- Job: the body of a trial frame worn in eye tests. It rests on the nose and carries everything else. Light, and dropped now and then from 1.2 m.
- Datum: front face; eye centres 66 mm apart.
- At each eye, a lens holder turns on a Ø41 flange reaching 2.05 mm behind the face. A wave washer (radii 16.6 to 17.7, 0.55 high) pushes it forward with 4 N and needs a key in its 2.4 mm gap, 50° above the temple side.
- Scale plates lie on the face: four 1.2 mm screws each, radius 22.5, at −77.5, −14, 47.5 and 127.5° from the temple side.
- Drive shafts: Ø2.5, 35° below horizontal, 4 mm behind the face. Pinion Ø5.8, thrust face 21.2 from the eye centre, spring seat at 33.3. A cap, half round with radius 4.3 and 1.9 thick, is cemented in behind each pinion, 16 from the eye centre.
- Temple forks: 3 mm gap, 1.6 mm screws 65.9 from the middle, 6.9 behind the face, tops leaning 3° inward. Grip 0.5 N each.
- 30,000 a year; simple moulds, drilling jigs available.

The front must be light, survive drops and hold many small interfaces in one piece, so it is moulded in ABS, 3.3 mm thick, parted at mid-thickness with 2° of draft on the outline.

Each flange runs in a seat of Ø41.2, 2.3 mm deep, which gives 0.1 mm of radial play. A rebate 0.3 mm deeper takes the washer, and a key 2 mm wide stands in its gap. The seat leaves only 1.0 mm of floor, and 0.7 mm under the washer, so a bead 1.8 mm high runs behind the upper rim and carries the temples' grip to the bridge. The nose arch extends 5.5 mm rearward as a saddle to spread the load.

The shaft housings are cored from behind, which keeps the walls even and leaves two bearing lands about 3 mm long. The shaft bores and hinge holes lie across the mould's draw. They are drilled in a jig at Ø2.6 and Ø1.7, which saves four moving cores.

CAD program (CadQuery, mm):

```python
"""Front."""

from math import acos, asin, atan2, cos, degrees, dist, hypot, pi, radians, sin, sqrt, tan
import cadquery as cq

PD = 66
FRONT_T = 3.3
DRAFT, END_DRAFT, EDGE_R, CORNER_R = 2, 0.6, 0.5, 0.8
RIM_R, NOSE_RIM_R = 24.7, 23.3
RIM_ENDS = (-88, -130)  # each rim is open low on the nose side
BRIDGE_TOP, BRIDGE_R = 10.2, 12
ARCH_TOP, ARCH_R, BEVEL_W, BEVEL_H = -2.8, 4, 2.1, 1.4
WIDTH, END_ROOT_X, END_ROOT_H, END_TIP_H, END_R = 144, 56, 15.2, 11.6, 3
SEAT_R, SEAT_DEPTH, FLOOR_R = 20.6, 2.3, 16.6
BEAD_R, BEAD_W, BEAD_H, BEAD_SLOPE, BEAD_ENDS = 20.5, 6.6, 1.8, 25, (-17, 176)  # behind each rim, it carries the grip of the temple to the bridge
SADDLE_H, SADDLE_LOW = 5.5, -13  # the arch runs on to the rear and bears on the nose
SADDLE_FOOT, SADDLE_TOP = (0.1, 3.9), (1.6, 3.7)  # its inner and outer face, from the arch
SHAFT_ANGLE, SHAFT_Z = -35, -4
HOUSING_R, HOUSING_FACE, HOUSING_END = 3.6, 3.9, 33.3
HOOD_R, HOOD_START, HOOD_END, HOOD_EDGE_R = 5.4, 16, 23, 0.5
CAP_R = 4.4
CAP_T = 2
POCKET_R, POCKET_END = 3.3, 21.2
RELIEF_W, RELIEF_START, RELIEF_END = 3.4, 24.2, 30.5  # the housing is cored from behind and its bore is drilled
BORE_D = 2.6
LEAD_IN = 0.3
WAVE_R = 17.7
WAVE_SEAT, WAVE_PLAY = -2.6, 0.1  # it lies in a rebate of the seat
KEY_ANGLE = 50
KEY_W = 2
KEY_H = 0.4
SCREW_CIRCLE_R, SCREW_ANGLES = 22.5, (-77.5, -14, 47.5, 127.5)
PILOT_D = 1
HINGE_X, HINGE_SETBACK = 65.9, 3.6
HINGE_LEAN = 3  # inward, so that a folded temple's tip passes under the other hinge
EYE_R, EYE_H = 2.7, 3  # the screw draws the fork tight on the eye, and so sets the friction
HINGE_FREE_D = 1.7


def polar(r, angle, x=0):
    return (x + r * cos(radians(angle)), r * sin(radians(angle)))


def shaft_plane():
    """On the front: z runs out along the knob's shaft, x toward the examiner."""
    x, y = polar(1, SHAFT_ANGLE)
    return cq.Plane(origin=(PD / 2, 0, SHAFT_Z), xDir=(0, 0, 1), normal=(x, y, 0))


def hinge_plane():
    """On the front: z runs up the hinge screw, y to the rear."""
    x, y = polar(1, HINGE_LEAN)
    return cq.Plane(origin=(HINGE_X, 0, -FRONT_T - HINGE_SETBACK), xDir=(x, y, 0), normal=(-y, x, 0))


def place(body, plane):
    return cq.Workplane(obj=body.val().moved(plane.location))


def half_width(r, top):
    return r / cos(radians(DRAFT)) + top * tan(radians(DRAFT))


def u_shape(z, r, top):
    """A half round about the shaft, whose drafted sides rise toward the front."""
    half = half_width(r, top)
    x, y = polar(r, 90 + DRAFT)
    return (
        cq.Workplane("XY", origin=(0, 0, z))
        .moveTo(top, half)
        .lineTo(x, y)
        .threePointArc((-r, 0), (x, -y))
        .lineTo(top, -half)
        .close()
    )


def side_view(points):
    """A block about the shaft, from its outline in x and z."""
    return cq.Workplane("XZ", origin=(0, 10, 0)).polyline(points).close().extrude(20)


def trough(r, top, start, end):
    """That shape from start to end of the shaft, with drafted ends."""
    lean = tan(radians(END_DRAFT))
    return u_shape(start - 1, r, top).extrude(end - start + 2).intersect(
        side_view([(-10, start + 10 * lean), (10, start - 10 * lean), (10, end + 10 * lean), (-10, end - 10 * lean)])
    )


def gear_pockets():
    """Inside the right hood: the seat of the cap and the room of the pinion."""
    return [
        place(trough(CAP_R, -SHAFT_Z, HOOD_START - 1, HOOD_START + CAP_T), shaft_plane()),
        place(trough(POCKET_R, -SHAFT_Z, HOOD_START, POCKET_END), shaft_plane()),
    ]


def contour(z, right, inset=0):
    """A wire of tangent arcs (x, y, r) and the lines between them.

    They run counterclockwise up the right side, and the left side mirrors them.
    r is negative where the outline is hollow.
    """
    arcs = [(x, y, r - inset) for x, y, r in right]
    arcs += [(-x, y, r) for x, y, r in reversed(arcs)]
    normals = []  # the outward direction where each arc leads to the next
    for (x1, y1, r1), (x2, y2, r2) in zip(arcs, arcs[1:] + arcs[:1]):
        dx, dy = x2 - x1, y2 - y1
        normals.append(atan2(dy, dx) - acos(round((r1 - r2) / hypot(dx, dy), 12)))
    path, last = cq.Workplane("XY", origin=(0, 0, z)), None
    for i, (x, y, r) in enumerate(arcs):
        sweep = (normals[i] - normals[i - 1]) % (2 * pi)
        if r < 0:
            sweep -= 2 * pi
        angles = [normals[i - 1] + k * sweep for k in (0, 0.5, 1)]
        start, middle, end = [(x + r * cos(a), y + r * sin(a)) for a in angles]
        if last is None:
            path = path.moveTo(*start)
        elif dist(last, start) > 1e-4:
            path = path.lineTo(*start)
        path, last = path.threePointArc(middle, end), end
    return path.close().val()


def root_centre(rim_r, r, reach, normal, turn):
    """Centre of the hollow between a rim and a line at this reach from the eye."""
    return polar(rim_r + r, normal + turn * degrees(acos((reach + r) / (rim_r + r))), PD / 2)


def rim_end_centre(r, corner_r, angle, turn):
    """Centre of a rounded corner at an end of the rim, at r from the eye."""
    return polar(r, angle + turn * degrees(asin(corner_r / r)), PD / 2)


def tip_centre(point, r, a, b):
    """Centre of a rounded corner between two lines that face a and b."""
    (ax, ay), (bx, by) = polar(1, a), polar(1, b)
    k = r / (1 + ax * bx + ay * by)
    return (point[0] - k * (ax + bx), point[1] - k * (ay + by))


def arch_centre():
    return root_centre(NOSE_RIM_R, ARCH_R, -ARCH_TOP, -90, -1)


def nose_arch(grow, z):
    """The opening for the nose, made larger by grow."""
    top, r, side = ARCH_TOP + grow, NOSE_RIM_R - grow, (PD - RIM_R) / 2
    x, y = arch_centre()
    k = r / (NOSE_RIM_R + ARCH_R)
    touch_x, touch_y = PD / 2 + k * (x - PD / 2), k * y
    low = -sqrt(r**2 - (PD / 2 - side) ** 2)
    middle = (low + touch_y) / 2
    return (
        cq.Workplane("XY", origin=(0, 0, z))
        .moveTo(-side, low)
        .threePointArc((sqrt(r**2 - middle**2) - PD / 2, middle), (-touch_x, touch_y))
        .tangentArcPoint((-x, top), relative=False)
        .lineTo(x, top)
        .tangentArcPoint((touch_x, touch_y), relative=False)
        .tangentArcPoint((side, low), relative=False)
        .lineTo(side, top - RIM_R)
        .lineTo(-side, top - RIM_R)
        .close()
        .val()
    )


def front_outline(z, inset):
    tip_x = WIDTH / 2 - END_TIP_H * tan(radians(HINGE_LEAN))
    drop = (END_ROOT_H - END_TIP_H) / 2
    # the directions that the lower and the upper edge of the end face
    lower = degrees(atan2(drop, WIDTH / 2 - END_ROOT_X)) - 90
    upper = 90 - degrees(atan2(drop, tip_x - END_ROOT_X))
    root_x, root_y = END_ROOT_X - PD / 2, END_ROOT_H / 2
    lower_reach = root_x * cos(radians(lower)) - root_y * sin(radians(lower))
    upper_reach = root_x * cos(radians(upper)) + root_y * sin(radians(upper))
    return contour(
        z,
        [
            (*arch_centre(), -ARCH_R),
            (PD / 2, 0, NOSE_RIM_R),
            (*rim_end_centre(NOSE_RIM_R - ARCH_R / 2, ARCH_R / 2, RIM_ENDS[1], -1), ARCH_R / 2),
            (*rim_end_centre(FLOOR_R + CORNER_R, CORNER_R, RIM_ENDS[1], -1), CORNER_R),
            (PD / 2, 0, -FLOOR_R),
            (*rim_end_centre(FLOOR_R + CORNER_R, CORNER_R, RIM_ENDS[0], 1), CORNER_R),
            (*rim_end_centre(RIM_R - CORNER_R, CORNER_R, RIM_ENDS[0], 1), CORNER_R),
            (PD / 2, 0, RIM_R),
            (*root_centre(RIM_R, CORNER_R, lower_reach, lower, 1), -CORNER_R),
            (*tip_centre((WIDTH / 2, -END_TIP_H / 2), CORNER_R, lower, HINGE_LEAN), CORNER_R),
            (*tip_centre((tip_x, END_TIP_H / 2), CORNER_R, HINGE_LEAN, upper), CORNER_R),
            (*root_centre(RIM_R, END_R, upper_reach, upper, -1), -END_R),
            (PD / 2, 0, RIM_R),
            (*root_centre(RIM_R, BRIDGE_R, BRIDGE_TOP, 90, 1), -BRIDGE_R),
        ],
        inset,
    )


def saddle_section(z, inner, outer, low):
    inner_r, outer_r, y = NOSE_RIM_R - inner, NOSE_RIM_R - outer, low + CORNER_R
    return contour(
        z,
        [
            (*arch_centre(), -ARCH_R - inner),
            (PD / 2, 0, inner_r),
            (PD / 2 - sqrt((inner_r - CORNER_R) ** 2 - y**2), y, CORNER_R),
            (PD / 2 - sqrt((outer_r + CORNER_R) ** 2 - y**2), y, CORNER_R),
            (PD / 2, 0, -outer_r),
            (*arch_centre(), ARCH_R + outer),
        ],
    )


def nose_saddle():
    foot = saddle_section(EDGE_R - FRONT_T, *SADDLE_FOOT, SADDLE_LOW)
    top = saddle_section(-FRONT_T - SADDLE_H, *SADDLE_TOP, SADDLE_LOW + SADDLE_H / 3)
    return cq.Workplane(obj=cq.Solid.makeLoft([foot, top], True)).faces("<Z").edges().fillet(EDGE_R)


def rim_bead():
    start, end = BEAD_ENDS
    inner, outer = BEAD_R - BEAD_W / 2, BEAD_R + BEAD_W / 2
    middle = (start + end) / 2
    return (
        cq.Workplane("XY", origin=(0, 0, -FRONT_T))
        .moveTo(*polar(outer, start, PD / 2))
        .threePointArc(polar(outer, middle, PD / 2), polar(outer, end, PD / 2))
        .tangentArcPoint(polar(inner, end, PD / 2), relative=False)
        .threePointArc(polar(inner, middle, PD / 2), polar(inner, start, PD / 2))
        .tangentArcPoint(polar(outer, start, PD / 2), relative=False)
        .close()
        .extrude(-BEAD_H, taper=BEAD_SLOPE)
        .faces("<Z")
        .edges()
        .fillet(2 * EDGE_R)
    )


def carrier_seat():
    """The room of the right carrier's flange, and the rebate of its wave washer."""
    key = (
        cq.Workplane("XY")
        .box(KEY_W, KEY_W, KEY_H, centered=(False, True, False))
        .translate((WAVE_R + 2 * WAVE_PLAY - KEY_W, 0, WAVE_SEAT))
        .rotate((0, 0, 0), (0, 0, 1), KEY_ANGLE)
    )
    return (
        cq.Workplane("XY")
        .circle(SEAT_R)
        .extrude(-SEAT_DEPTH)
        .union(cq.Workplane("XY").circle(WAVE_R + WAVE_PLAY).extrude(WAVE_SEAT))
        .cut(key)
        .translate((PD / 2, 0, 0))
    )


def hinge_eye():
    knuckle = (
        u_shape(-EYE_H / 2, EYE_R, HINGE_SETBACK)
        .extrude(EYE_H)
        .faces("|Z")
        .edges("not >X")
        .chamfer(LEAD_IN)
        .rotate((0, 0, 0), (0, 0, 1), -90)
    )
    return place(knuckle, hinge_plane())


def shaft_housing():
    parting, lean = -FRONT_T / 2 - SHAFT_Z, tan(radians(END_DRAFT))
    start, length = POCKET_END - 1, HOUSING_END - POCKET_END + 2
    half = half_width(HOUSING_R, parting)
    face_half = half - (HOUSING_FACE - parting) * tan(radians(DRAFT))
    front_side = (
        cq.Workplane("XY", origin=(0, 0, start))
        .polyline([(parting, -half), (HOUSING_FACE, -face_half), (HOUSING_FACE, face_half), (parting, half)])
        .close()
        .extrude(length)
    )
    housing = (
        u_shape(start, HOUSING_R, parting)
        .extrude(length)
        .union(front_side)
        .edges("|Z and >X")
        .fillet(EDGE_R)
        .intersect(
            side_view(
                [
                    (parting - 10, 0),
                    (parting + 10, 0),
                    (parting + 10, HOUSING_END - 10 * lean),
                    (parting, HOUSING_END),
                    (parting - 10, HOUSING_END - 10 * lean),
                ]
            )
        )
    )
    return place(housing, shaft_plane())


drilled = True

middle = -FRONT_T / 2
outline = [front_outline(middle, 0), front_outline(0, FRONT_T / 2 * tan(radians(DRAFT)))]
bevel = [nose_arch((1 - k) * BEVEL_W, -k * BEVEL_H) for k in (0, 1.1)]
hood = trough(HOOD_R, -SEAT_DEPTH - SHAFT_Z, HOOD_START, HOOD_END)
hood = place(hood.faces("<Z or >Z").edges("not >X").fillet(HOOD_EDGE_R), shaft_plane())

front = (
    cq.Workplane(obj=cq.Solid.makeLoft(outline, True))
    .faces(">Z")
    .edges()
    .fillet(EDGE_R)
    .mirror("XY", (0, 0, middle), union=True)
    .cut(cq.Workplane(obj=cq.Solid.makeLoft(bevel, True)))
    .union(nose_saddle())
    .intersect(cq.Workplane("XY").box(WIDTH, WIDTH, WIDTH, centered=(False, True, True)))
)

# shaft housing, gear hood, bead and hinge eye
front = front.union(shaft_housing()).union(hood).union(rim_bead()).union(hinge_eye())

# carrier seat, pilot holes, gear pockets, relief, shaft bore and hinge hole
pilots = (
    cq.Workplane("XY")
    .pushPoints([polar(SCREW_CIRCLE_R, a, PD / 2) for a in SCREW_ANGLES])
    .circle(PILOT_D / 2)
    .extrude(-FRONT_T)
)
front = front.cut(pilots).cut(carrier_seat())
for pocket in gear_pockets():
    front = front.cut(pocket)
relief_plane = cq.Plane(
    origin=(*polar((RELIEF_START + RELIEF_END) / 2, SHAFT_ANGLE, PD / 2), SHAFT_Z + RELIEF_W / 2),
    xDir=(*polar(1, SHAFT_ANGLE), 0),
    normal=(0, 0, 1),
)
relief = (
    cq.Workplane(relief_plane)
    .placeSketch(cq.Sketch().rect(RELIEF_END - RELIEF_START, RELIEF_W).vertices().fillet(EDGE_R))
    .extrude(-2 * HOUSING_R, taper=-END_DRAFT)
)
front = front.cut(relief)
if drilled:
    front = front.cut(
        cq.Workplane(shaft_plane()).workplane(offset=HOOD_START).circle(BORE_D / 2).extrude(HOUSING_END)
    )
    front = front.cut(
        cq.Workplane(hinge_plane()).workplane(offset=-EYE_H).circle(HINGE_FREE_D / 2).extrude(2 * EYE_H)
    )

result = front.mirror("YZ", union=True)
```
